- The back of a robot waitress, which staff use as the control panel. It carries only itself and what is listed here.
- Datum: the floor and the robot's upright axis.
- Shape, set by the styling: from a 195 mm wide waist at 845 mm height to a 98 mm round neck at 1,231 mm. Its back lies 81 to 87 mm behind the axis over most of the height. It ends 140 mm to each side, at the arms, and meets a front half in the plane across the axis, without a visible joint.
- Touch screen: bezel 144 x 196 mm, body behind it 114 x 180 mm, four M3 screws 131 x 176 mm apart.
- Emergency stop: 22 mm thread, 40 mm head. Two push switches with 19 mm threads.
- At the waist, two M4 screws enter an inner collar, 852 mm up, 35 mm to each side.
- Staff press it all day; 300 a year.

A flat screen and three switches have to sit on a rounded back. So the shell gets one flat seat, 156 x 256 mm, 93 mm behind the axis. That is just proud of the widest part of the back, and it leaves 6 mm beside the screen's bezel for the seat's rounded edge. Its sides slope by 5°, so it leaves the tool with the rest.

Vacuum-formed ABS gives this shape with one tool at 300 a year, and it can be painted. The wall is 3 mm; the sheet starts thicker, because it stretches.

The screen is centred at 1,029 mm. The switches stand in a row below it at 905 mm, where the stop's 40 mm head clears the bezel by 6 mm.

The screen's window is 1 mm larger than its body. The switch holes are 0.4 mm over the threads, for paint. The screen's screws go into heat-set M3 inserts, since it is taken off for service. Two 4.5 mm holes at the waist fix the shell to the collar.

The model, in CadQuery:

```python
"""Torso back."""

import math
import cadquery as cq

SIDES = (1, -1)  # left, right
FAR = 600
M3, M4, M5, M6 = 3, 4, 5, 6
CLEAR = {M3: 3.4, M4: 4.5, M5: 5.5, M6: 6.6}  # ISO 273, medium
WALL = 3
BUTT = 0.18
SEAM_GAP = 0.4
WAIST_Z = 845
NECK_Z = 1231
SKIRT_DEPTH, SKIRT_FULL = 0.9, 2.2  # depth over width; 2 is an ellipse
WAIST_ROWS, NECK_R = [(825, 97.5), (870, 97.5)], 49
TORSO_ROWS = [  # z, half width, depth in front, depth behind, fullness in front, fullness behind
    *((z, wide, wide * SKIRT_DEPTH, wide * SKIRT_DEPTH, SKIRT_FULL, SKIRT_FULL) for z, wide in WAIST_ROWS),
    (905, 102, 105, 83, 2.3, 2.4), (937, 115, 128, 82, 2.4, 2.6), (968, 134, 149, 83, 2.4, 2.8), (1012, 145, 164, 86, 2.4, 3),
    (1056, 149, 144, 87, 2.4, 3.2), (1098, 152, 107, 81, 2.5, 3.2), (1133, 153, 74, 67, 2.6, 3), (1151, 143, 59, 58, 2.5, 2.6),
    (1160, 104, 54, 54, 2.2, 2.2), (1169, 71, 51, 51, 2, 2), (1184, 53, NECK_R, NECK_R, 2, 2),
    (1208, NECK_R, NECK_R, NECK_R, 2, 2), (1246, NECK_R, NECK_R, NECK_R, 2, 2)]
SEAM_X = 140
INSERT_HOLE = {M3: 4, M4: 5}
COLLAR_SCREW = (35, 852)
POD_Y, POD_Z, POD_W, POD_H, POD_R, POD_DEEP, POD_DRAFT, POD_EDGE, POD_BLEND = 93, 1005, 156, 256, 16, 48, 5, 6, 2
SCREEN_Z = 1029
SCREEN = (114, 180, 12)
SCREEN_SCREWS = (131, 176)
SCREEN_WINDOW = (SCREEN[0] + 1, SCREEN[1] + 1, 6)
SWITCH_Z, STOP_X, STOP_D, RELEASE_X, KEY_SWITCH_X, KEY_SWITCH_D = 905, -42, 22, 8, 46, 19  # STOP_D and KEY_SWITCH_D are the threads; the holes are larger by SEAM_GAP
SWITCH_HOLES = [(STOP_X, STOP_D + SEAM_GAP), *((x, KEY_SWITCH_D + SEAM_GAP) for x in (RELEASE_X, KEY_SWITCH_X))]


def even(rows, count, span):
    """Rows at even steps, on curves that pass through the given ones and never overshoot them."""
    steps = [span(a, b) for a, b in zip(rows, rows[1:])]
    rates = [[(v - u) / h for u, v in zip(a, b)] for a, b, h in zip(rows, rows[1:], steps)]
    slopes = [rates[0], *([2 * p * q / (p + q) if p * q > 0 else 0 for p, q in zip(a, b)] for a, b in zip(rates, rates[1:])), rates[-1]]
    run, out = [sum(steps[:n]) for n in range(len(steps) + 1)], []
    for i in range(count):
        s = i * run[-1] / (count - 1)
        k = max(n for n in range(len(steps)) if run[n] <= s)
        t, h = (s - run[k]) / steps[k], steps[k]
        out.append([(1 + 2 * t) * (1 - t) ** 2 * a + t * (1 - t) ** 2 * h * p + t * t * (3 - 2 * t) * b + t * t * (t - 1) * h * q
                    for a, b, p, q in zip(rows[k], rows[k + 1], slopes[k], slopes[k + 1])])
    return out


def turns(count):
    return [2 * math.pi * (j + 0.5) / count for j in range(count)]


def oval(turn, wide, deep, full):
    """A point of a superellipse."""
    c, s = math.cos(turn), math.sin(turn)
    k = (abs(c) ** full + abs(s) ** full) ** (-1 / full)
    return wide * k * c, deep * k * s


def skin(rings, inset):
    """A smooth solid through rings of points, each moved inward along the surface's normal."""
    count, wires = len(rings[0]), []
    for i, ring in enumerate(rings):
        before, after = rings[max(i - 1, 0)], rings[min(i + 1, len(rings) - 1)]
        points = [p - (ring[(j + 1) % count] - ring[j - 1]).cross(after[j] - before[j]).normalized() * inset for j, p in enumerate(ring)]
        if i in (0, len(rings) - 1):
            square = (ring[count // 4] - ring[0]).cross(ring[count // 2] - ring[0]).normalized()
            level = sum(p.dot(square) for p in points) / count
            points = [p + square * (level - p.dot(square)) for p in points]
        wires.append(cq.Wire.assembleEdges([cq.Edge.makeSpline(points, periodic=True, parameters=list(range(count + 1)))]))
    return cq.Solid.makeLoft(wires)


def torso_body(inset):
    rows = even(TORSO_ROWS, 36, lambda a, b: math.hypot(b[0] - a[0], 0.7 * (b[1] - a[1])))
    rings = [[cq.Vector(*(oval(t, wide, back, full_back) if t < math.pi else oval(t, wide, front, full_front)), z) for t in turns(28)]
             for z, wide, front, back, full_front, full_back in rows]
    return cq.Workplane(obj=skin(rings, inset))


def rounded(wide, high, radius):
    return cq.Sketch().rect(wide, high).vertices().fillet(radius)


def back_body(inset):
    """The torso with the flat seat for the touch screen and the three switches."""
    step = inset * math.tan(math.radians(45 - POD_DRAFT / 2))
    body = (
        cq.Workplane("XZ", origin=(0, POD_Y - inset, POD_Z))
        .placeSketch(rounded(POD_W - 2 * step, POD_H - 2 * step, POD_R - step))
        .extrude(POD_DEEP - inset, taper=-POD_DRAFT)
        .faces(">Y").edges().fillet(POD_EDGE - inset)
        .union(torso_body(inset))
    )
    # the line where the seat's sides meet the torso
    return (
        body.faces("%BSPLINE").edges()
        .filter(lambda e: e.Center().y > POD_Y - POD_DEEP)
        .fillet(POD_BLEND + inset)
    )


def spot(body, start, way):
    """Where a line from inside leaves a body, with z along the surface's normal."""
    start, way = cq.Vector(*start), cq.Vector(*way)
    inside = cq.Edge.makeLine(start, start + way * FAR).intersect(body.val())
    point = inside.Edges()[0].endPoint()
    normal = body.faces("%BSPLINE").val().normalAt(point)
    normal = normal if normal.dot(way) > 0 else normal * -1
    return cq.Plane(point, cq.Vector(0, 0, 1).cross(normal), normal)


def drill(plane, diameter, depth, above=1):
    """A tool for a hole square to a curved face."""
    return cq.Workplane(plane).workplane(offset=above).circle(diameter / 2).extrude(-(depth + above))


torso = torso_body(0)
WAIST_SPOTS = [spot(torso, (s * COLLAR_SCREW[0], 0, COLLAR_SCREW[1]), (0, 1, 0)) for s in SIDES]

keep = cq.Workplane(origin=(-SEAM_X, BUTT / 2, WAIST_Z + BUTT)).box(
    2 * SEAM_X, FAR, NECK_Z - WAIST_Z - 2 * BUTT, centered=False)
half = back_body(0).intersect(keep).cut(back_body(WALL))

half = half.cut(
    cq.Workplane("XZ", origin=(0, 0, SCREEN_Z)).placeSketch(rounded(*SCREEN_WINDOW)).extrude(-FAR)
)
for x, diameter in SWITCH_HOLES:
    half = half.cut(
        cq.Workplane("XZ", origin=(x, POD_Y, SWITCH_Z)).circle(diameter / 2).extrude(2 * WALL, both=True)
    )
half = half.cut(
    cq.Workplane("XZ", origin=(0, POD_Y, SCREEN_Z))
    .rect(*SCREEN_SCREWS, forConstruction=True).vertices()
    .circle(INSERT_HOLE[M3] / 2).extrude(2 * WALL, both=True)
)
for plane in WAIST_SPOTS:
    half = half.cut(drill(plane, CLEAR[M4], 2 * WALL))

result = half
```
